Each tube port of our valve needs a sleeve that closes it: two per valve, 200,000 a year. It clamps the ring that grips the tube, and guides the button that releases it.

Zero is the port's mouth, plus is outward. The port is 15.8 mm across. The gripping ring's rim, 15 to 15.74 mm across, lies at -4. The port's rim is straight at first and is then rolled in to 14.6 mm across, over whatever shoulder you provide. Through it you carry 420 N outward on test.

The release button is a plastic ring with a 12 mm shank and a 12.6 mm bead at its inner end, which snaps in from outside. At rest the bead's back edge is at -3.1 and the button's heel, 13.2 mm across, at +2.4. Stop it there, and again after 1 mm inward. Tube and wet air pass inside.

The load runs from the gripping ring through this sleeve into the rolled rim, so it is metal: brass C360, turned from bar and nickel plated.

The foot is 15.74 mm, which slips into the port with 0.06 mm of play and covers most of the gripping ring's rim. Near the mouth a 45° shoulder narrows it to 14.3 mm. The rolled rim lies on that slope, overlapping by 0.57 mm all round. A slope also lets the rim roll in without a sharp fold.

The neck stands 1.4 mm out of the port. There it meets the button's heel after exactly 1 mm of stroke.

Inside, a 12.2 mm bore guides the 12 mm shank. At -3.1 it steps out to 13.2 mm. The 12.6 mm bead catches behind this step by 0.2 mm a side, enough to keep the button in, while the wider room lets it travel inward. A small chamfer at the mouth starts the bead.

The part in OpenSCAD (millimetres):

```openscad
// Sleeve. z = 0 is level with the port's mouth.

$fn = 96;

BREAK = 0.3;  // chamfers of turned edges
FINE_BREAK = 0.2;
CARTRIDGE_D = 15.74;  // washer, grab ring and sleeve slip into the port
SLEEVE_D = 14.3;
SLEEVE_OUT = 1.4;
SLEEVE_IN = 4;
SHOULDER_DEPTH = 0.2;
SLEEVE_BORE = 12.2;
BEAD_ROOM_D = 13.2;
GRAB_T = 0.12;
GRAB_BEND_R = 0.6;
TOOTH_ROOT = 7.3;
TOOTH_ANGLE = 45;
STROKE = 1;
BEAD_LAND = 0.3;
NOSE_D = 11;
NOSE_L = 1.65;
NOSE_PLAY = 0.45;
KNEE_R = TOOTH_ROOT - (GRAB_BEND_R + GRAB_T) * sin(TOOTH_ANGLE);
KNEE_DEPTH = (GRAB_BEND_R + GRAB_T) * (1 - cos(TOOTH_ANGLE));
NOSE_Z = -round(100 * (STROKE + SLEEVE_OUT + SLEEVE_IN + KNEE_DEPTH
                       + (KNEE_R - NOSE_D / 2) * tan(TOOTH_ANGLE) - NOSE_PLAY)) / 100;
BEAD_Z = NOSE_Z + NOSE_L + BEAD_LAND;
SLEEVE_STEP_Z = SLEEVE_OUT + STROKE + BEAD_Z;

// The point at diameter d of the sleeve's 45 degree shoulder, as [radius, z].
function shoulder(d) = [d / 2, -SHOULDER_DEPTH - (d - SLEEVE_D) / 2];

SLEEVE_FOOT = [[CARTRIDGE_D / 2 - 0.1, -SLEEVE_IN], [CARTRIDGE_D / 2, FINE_BREAK - SLEEVE_IN]];
SLEEVE_RIM = [shoulder(CARTRIDGE_D), shoulder(SLEEVE_D),
              [SLEEVE_D / 2, SLEEVE_OUT - FINE_BREAK], [SLEEVE_D / 2 - FINE_BREAK, SLEEVE_OUT]];
SLEEVE_STEP = [[SLEEVE_BORE / 2, SLEEVE_STEP_Z], [BEAD_ROOM_D / 2, SLEEVE_STEP_Z], [BEAD_ROOM_D / 2, -SLEEVE_IN]];
SLEEVE_MOUTH = [[SLEEVE_BORE / 2 + FINE_BREAK, SLEEVE_OUT], [SLEEVE_BORE / 2, SLEEVE_OUT - BREAK]];

// Revolves an outline of [radius, z] points about the z axis.
module turned(outline) {
    rotate_extrude() polygon(outline);
}

module sleeve() {
    turned(concat(SLEEVE_FOOT, SLEEVE_RIM, SLEEVE_MOUTH, SLEEVE_STEP));
}

sleeve();
```
